In a small servo, one gear turns directly above the motor's pinion, and this part carries that gear's lower journal. Take the motor axis at the deck's top face as origin, with x toward the next gear axis at 7.2 mm. The journal, 1.99 mm across, is at x -0.3, with its end at z 1.5 and its shoulder at z 2.9; its wheel's underside is at z 1.25, with a hollow 5.5 mm across up to z 3. Below it, the motor pinion is 2.95 mm across and reaches z 1.05, and meshes with a wheel of 6.27 mm radius about the next axis, up to z 0.87. The deck, 1.4 mm thick over the motor, offers two reamed 2 mm holes at x -2.97, y ±2.97, whose spacing varies slightly. The journal pushes sideways with about 30 N in stall; 20,000 a year.

The shape has a low foot, a boss and a room in its underside, all open along z, so it suits zinc die casting with 2° of draft. The foot, the boss and the room's walls all have that draft. Straight walls in the room, 1.4 mm deep, would grip the die's core as the zinc shrinks; the draft widens the room by 0.05 mm a side, which opens the recess to 3.5 mm across and the arc to 6.55 mm at the deck. The pegs are milled and the bore reamed in one holding, which ties the journal to the deck holes.

The foot is 0.9 mm high, 0.35 mm below the wheel. The boss is 5 mm across at its base, to stand inside the 5.5 mm hollow, and ends at z 2.88, so the journal's shoulder has 0.02 mm of end play. A recess 3.4 mm across at its roof clears the pinion, and an arc of 6.5 mm radius there opens it toward the wheel. Both stop at z 1.4, leaving a 1.48 mm roof as the bearing.

Two round pegs would fight any error in hole spacing. One is round, 2.03 mm across for a press fit. The other is a diamond, only 1.8 mm wide along the line of the pegs, with 0.6 mm lands that stop the bridge from turning. Both are 1.25 mm long and end short of the motor.

The part in FreeCAD (millimetres):

```python
"""Bridge. Carries the second pinion over the motor's. Its milled pegs are pressed into the deck, and the second pinion and the top cover keep it from coming out.
The round peg locates it; the diamond peg only clocks it, and so takes up the scatter of the holes' distance.
Here x runs from the middle of the case, so the motor axis is at x -8.55; z 0 is the deck's top face."""

import math
import FreeCAD as App
import Part
from FreeCAD import Vector

LEAD_IN = 0.3
OUTPUT_X = 7.85
MESHES = [(0.3, 20, 7.2, 0.04, (7, 0.6, 2.95), (41, -0.6, 12.54)),
          (0.3, 20, 7.5, 0.04, (10, 0.75, 3.95), (40, -0.75, 12.15)),
          (0.3, 25, 7.5, 0.03, (10, 0.55, 3.84), (40, -0.55, 12.27)),
          (0.5, 25, 9.2, 0.02, (12, 0.3, 7.3), (26, -0.85, 12.9))]
SPACING = [mesh[2] for mesh in MESHES]
MIDDLE_X = OUTPUT_X - SPACING[3]
MOTOR_X, SECOND_X = MIDDLE_X - SPACING[0], MIDDLE_X - SPACING[1]
END_PLAY = 0.02
EDGE = 0.1
BORE = 2
PEG_PRESS = 0.03
SECOND_Z = 2.9
BRIDGE_FOOT_D, BRIDGE_FOOT, BRIDGE_BOSS_D, BRIDGE_H, BRIDGE_DRAFT = 6.6, 0.9, 5, SECOND_Z - END_PLAY, 2
PEG_D, PEG_L, PEG_R, PEG_ANGLE, PEG_PAD_D = 2, 1.25, 4.2, 135, 3.4
DIAMOND_W, DIAMOND_LAND = 1.8, 0.6  # the second peg is a diamond: over its points, along the line of the pegs, and its two lands across that line
PINION_ROOM_D, WHEEL_ROOM_R, BRIDGE_ROOF = 3.4, 6.5, 1.4
SLOPE = math.tan(math.radians(BRIDGE_DRAFT))


def polar(r, angle, x=0):
    return x + r * math.cos(math.radians(angle)), r * math.sin(math.radians(angle))


PEG_PLACES = [polar(PEG_R, j * PEG_ANGLE, MOTOR_X) for j in (-1, 1)]


def diamond_corners():
    """Where the four flats of the bridge's diamond peg meet; the peg's diameter cuts the long corners back to the lands."""
    land = math.sqrt((PEG_D + PEG_PRESS) ** 2 - DIAMOND_LAND ** 2) / 2
    reach, (x, y) = land * DIAMOND_W / (DIAMOND_W - DIAMOND_LAND), PEG_PLACES[1]
    return [(x - reach, y), (x, y - DIAMOND_W / 2), (x + reach, y), (x, y + DIAMOND_W / 2)]


def arc_points(arc, z):
    """Start, middle and end of one of the foot's arcs at height z, drawn in by the draft."""
    (x, y), r, start, end = arc
    points = [polar(r - z * SLOPE, angle, x) for angle in (start, (start + end) / 2, end)]
    return [Vector(px, y + py, z) for px, py in points]


def make_foot():
    """The drafted foot: a disc round the motor axis and a pad round each peg. The draft rounds the two inner corners, from nothing at the deck."""
    corner = PEG_ANGLE - math.degrees(math.asin(PEG_PAD_D / BRIDGE_FOOT_D))
    flank = PEG_ANGLE - 90
    arcs = [((MOTOR_X, 0), BRIDGE_FOOT_D / 2, -corner, corner),
            (polar(BRIDGE_FOOT_D / 2, corner, MOTOR_X), 0, corner, flank),
            (PEG_PLACES[1], PEG_PAD_D / 2, flank, 180),
            (PEG_PLACES[0], PEG_PAD_D / 2, 180, 360 - flank),
            (polar(BRIDGE_FOOT_D / 2, -corner, MOTOR_X), 0, 360 - flank, 360 - corner)]
    faces, bottom, top = [], [], []
    for arc, following in zip(arcs, arcs[1:] + arcs[:1]):
        (x, y), r, start, end = arc
        low, high = arc_points(arc, 0), arc_points(arc, BRIDGE_FOOT)
        if r > 0:
            bottom.append(Part.Arc(*low).toShape())
        top.append(Part.Arc(*high).toShape())
        first = 0 if end > start else 2
        side = Part.makeLine(low[first], high[first])
        faces.append(side.revolve(Vector(x, y, 0), Vector(0, 0, 1), abs(end - start)))
        next_low, next_high = arc_points(following, 0)[0], arc_points(following, BRIDGE_FOOT)[0]
        if low[2].distanceToPoint(next_low) > 1e-6:
            bottom.append(Part.makeLine(low[2], next_low))
            top.append(Part.makeLine(high[2], next_high))
            faces.append(Part.Face(Part.makePolygon([low[2], next_low, next_high, high[2], low[2]])))
    faces += [Part.Face(Part.Wire(bottom)), Part.Face(Part.Wire(top))]
    shell = Part.Shell(faces)
    shell.sewShape()
    return Part.Solid(shell)


boss_h = BRIDGE_H - BRIDGE_FOOT
boss = Part.makeCone(BRIDGE_BOSS_D / 2, BRIDGE_BOSS_D / 2 - boss_h * SLOPE, boss_h, Vector(SECOND_X, 0, BRIDGE_FOOT))

pegs = []
for x, y in PEG_PLACES:
    peg = Part.makeCylinder((PEG_D + PEG_PRESS) / 2, PEG_L, Vector(x, y, -PEG_L))
    pegs.append(peg.makeChamfer(LEAD_IN, [e for e in peg.Edges if e.CenterOfMass.z < -PEG_L + 0.001]))

# flats of the diamond peg
corners = [Vector(x, y, -PEG_L) for x, y in diamond_corners()]
diamond = Part.Face(Part.makePolygon(corners + corners[:1])).extrude(Vector(0, 0, PEG_L))
pegs[1] = pegs[1].common(diamond)

bridge = make_foot().multiFuse([boss] + pegs).removeSplitter()

for x, r in ((MOTOR_X, PINION_ROOM_D / 2), (MIDDLE_X, WHEEL_ROOM_R)):  # room for the motor pinion, open toward the first wheel; its draft widens it toward the deck
    bridge = bridge.cut(Part.makeCone(r + BRIDGE_ROOF * SLOPE, r, BRIDGE_ROOF, Vector(x, 0, 0)))

bridge = bridge.cut(Part.makeCylinder(BORE / 2, BRIDGE_H, Vector(SECOND_X, 0, 0)))
bridge = bridge.cut(Part.makeCone(BORE / 2, BORE / 2 + EDGE, EDGE, Vector(SECOND_X, 0, BRIDGE_H - EDGE)))

result = bridge.removeSplitter()
Part.show(result)
```
